A removable sheet-steel hood needs an edge on each side by which it is screwed to the body. Positions are from the steering axis and the floor. The hood's lower side edge follows an arc of radius 1,778 mm about a point 487 mm ahead and 1,123 mm below the floor. It runs from a rear wall, whose front face leans 10° back and is 541 mm ahead at a height of 233 mm, to a step plate 1,285.5 mm ahead. The body panel carries M6 weld nuts at 497 mm ahead, 638 mm high, and at 1,255 mm ahead, 462 mm high, behind 3 mm foam washers. The lip carries only the hood's weight and shaking. 400 a year.

The lip lies parallel to the body panel, so its curve can be cut instead of formed. It is 2 mm mild steel, laser cut, and welds to the thin hood without a step in thickness.

Its upper edge follows the hood's arc. The lower edge is concentric and 35 mm in, which puts both screws on the middle of the strip with about 14 mm of metal around each hole. The holes are 7.6 mm for M6: a welded hood never repeats exactly, and the four screws must still find their nuts after a repair. The rear end is cut to the wall's lean and stays 2 mm clear of it, so that the hood lifts off without scraping. The front end meets the step plate for welding. Edges are broken by 0.3 mm, since people lift the hood by them.

The part in CadQuery (millimetres):

```python
"""Hood lip."""

import math
import cadquery as cq

SKIN = 2
SHEET = 3
PLATE = 12
CLEAR = {3: 3.2, 4: 4.5, 5: 5.5, 6: 6.6, 8: 9, 10: 11, 12: 13.5, 16: 17.5}
EDGE_BREAK = 0.3  # brushed onto the cut edges that a hand meets
BODY_FRONT = 1273
FLOOR = 133
SILL = (40, 100, 4)
SILL_TOP = FLOOR + SILL[1]
WALL_FOOT = (538, SILL_TOP)
WALL_LEAN = 10
PANEL_OUT = 296
NOSE_HALF = 236
NOSE_END = 1590
STEP = BODY_FRONT + PLATE
CROWN = (500, 714)
HOOD_R = 1778
HOOD_BACK = 458
HOOD_LIP = 35
HOOD_SCREWS = (497, 1255)
SHOULDER = PANEL_OUT - NOSE_HALF


def polar(length, angle, start=(0, 0)):
    return start[0] + length * math.cos(math.radians(angle)), start[1] + length * math.sin(math.radians(angle))


def wall_y(z, through=0):
    """The leaning rear wall's back face (or its front face) at a height."""
    return WALL_FOOT[0] - (z - WALL_FOOT[1]) * math.tan(math.radians(WALL_LEAN)) + through / math.cos(math.radians(WALL_LEAN))


def arc_z(y, centre, radius):
    return centre[1] + math.sqrt(radius**2 - (y - centre[0]) ** 2)


HOOD_CENTRE = (CROWN[0], CROWN[1] - HOOD_R)
HOOD_ANGLES = [math.degrees(math.asin((y - CROWN[0]) / HOOD_R)) for y in (HOOD_BACK, STEP, NOSE_END)]
SHOULDER_ANGLE = (HOOD_ANGLES[0] + HOOD_ANGLES[1]) / 2
LIP_CENTRE = polar(-SHOULDER, 90 - SHOULDER_ANGLE, HOOD_CENTRE)
HOOD_SCREWS_AT = [(y, arc_z(y, LIP_CENTRE, HOOD_R - HOOD_LIP / 2)) for y in HOOD_SCREWS]


def band(centre, radius, width, start, end):
    """A piece of a ring, outward from radius, between two angles."""
    middle = (start + end) / 2
    outer = radius + width
    return (
        cq.Workplane("XY")
        .moveTo(*polar(radius, start, centre))
        .lineTo(*polar(outer, start, centre))
        .threePointArc(polar(outer, middle, centre), polar(outer, end, centre))
        .lineTo(*polar(radius, end, centre))
        .threePointArc(polar(radius, middle, centre), polar(radius, start, centre))
        .close()
    )


limits = (
    cq.Workplane("XY")
    .polyline([(wall_y(300, SHEET + 2), 300), (STEP + 0.5, 300), (STEP + 0.5, 800), (wall_y(800, SHEET + 2), 800)])
    .close()
    .extrude(SKIN)
)

part = band(LIP_CENTRE, HOOD_R - HOOD_LIP, HOOD_LIP, 55, 95).extrude(SKIN).intersect(limits)

# the outline is broken on both faces, the screw holes stay sharp
part = part.faces("<Z or >Z").edges().chamfer(EDGE_BREAK)

screw_holes = cq.Workplane("XY").pushPoints(HOOD_SCREWS_AT).circle((CLEAR[6] + 1) / 2).extrude(SKIN)

result = part.cut(screw_holes)
```
